This cross piece supports the stern of an underwater vehicle's tubular hull and keeps two side plates apart while the vehicle is hauled by a bridle. Two are needed a year.

Interfaces, measured from the hull's axis:
- Bare tube, 164 mm in diameter, resting from above.
- Side plates with inner faces at ±130 mm. Their pockets are 3 mm deep, 10.5 mm wide and 32.5 mm high, centred 44 mm below the axis. Behind each are 4.5 mm holes for M4 screws, 36 and 52 mm below the axis.
- Float blocks start 9.5 mm astern of the pockets' centre line.

Loads:
- The bridle draws the side plates together, with 240 N on each end of the piece.
- The hull presses down with up to 180 N, not at the same time.

It works in fresh water at 5 to 30 °C.

The ends sit high beside the tube, while the middle must pass beneath it, so the piece becomes an arch. I rout it from 10 mm HDPE, which fits the pockets and leaves 4.5 mm to the floats.

The cradle has the tube's own radius, 82 mm, and holds it 70° up each side. The underside is flat for 50 mm either side of the middle, then slants up to the ends, so that at least 32 mm of material follows the tube all the way. The corners are rounded to 8 mm, including the inner ones where the ends begin.

The 240 N run 54 mm above the centre of the lowest section. That bends it with 13 N m: 7.6 MPa, and 8.3 MPa with the direct compression, against about 25 MPa yield.

Each end is drilled for two M4 screws, with 8 mm cross holes for steel nuts, since threads in HDPE would strip.

The model, in FreeCAD:

```python
"""Stern saddle. Lies ahead of the stern floats and carries the bare tube; its raised ends take the bridle's inward pull on the side plates. Drawn flat: x across, y up, with the hull's axis at y = 220."""

import math
import FreeCAD as App
import Part
from FreeCAD import Vector

CLEAR = {2.2: 2.6, 2.5: 2.7, 2.9: 3.2, 3: 3.4, 4: 4.5, 4.2: 4.5, 5: 5.5}
PORT, STARBOARD = -1, 1
SIDES = (PORT, STARBOARD)
AXIS_Z = 220
TUBE_D = 164
PLATE, SIDE_IN = 10, 130
HOUSING = 3
HOUSED = SIDE_IN + HOUSING
CROSS_NUT_D = 8
CROSS_NUT_X = 120
EDGE_HOLE_END = 113
SADDLE_Z = 122
SADDLE_H = 32
SADDLE_SCREW_GAP = 16
HORN_R = 8
STERN_SADDLE_Z = 176
STERN_SADDLE_KNEES = (50, 100)


def corners(size, at=(0, 0)):
    return [(at[0] + i * size[0] / 2, at[1] + j * size[1] / 2) for i in SIDES for j in SIDES]


STERN_SADDLE_EDGE_HOLES = [(*p, PLATE / 2) for p in corners((2 * HOUSED, SADDLE_SCREW_GAP), (0, STERN_SADDLE_Z))]


def cross_nut_holes(mouths):
    """For each screw a hole in the edge, and one through the plate for its nut."""
    holes = []
    for x, y, z in mouths:
        holes.append(Part.makeCylinder(CROSS_NUT_D / 2, PLATE + 2, Vector(math.copysign(CROSS_NUT_X, x), y, -1)))
        holes.append(Part.makeCylinder(CLEAR[4] / 2, abs(x) - EDGE_HOLE_END, Vector(x, y, z), Vector(-x, 0, 0)))
    return holes


low, high = STERN_SADDLE_Z - SADDLE_H / 2, STERN_SADDLE_Z + SADDLE_H / 2
half = [*zip(STERN_SADDLE_KNEES, (SADDLE_Z - SADDLE_H / 2, low)), (HOUSED, low), (HOUSED, high)]
points = [Vector(x, y, 0) for x, y in half + [(-x, y) for x, y in reversed(half)]]
outline = Part.Face(Part.makePolygon(points + points[:1]))
saddle = outline.extrude(Vector(0, 0, PLATE))

knees = [e for e in saddle.Edges
         if abs(e.CenterOfMass.z - PLATE / 2) < 0.01 and abs(e.CenterOfMass.x) < HOUSED - 1]
saddle = saddle.makeFillet(HORN_R, knees)

saddle = saddle.cut(Part.makeCylinder(TUBE_D / 2, PLATE + 2, Vector(0, AXIS_Z, -1)))
for hole in cross_nut_holes(STERN_SADDLE_EDGE_HOLES):
    saddle = saddle.cut(hole)

result = saddle.removeSplitter()
Part.show(result)
```
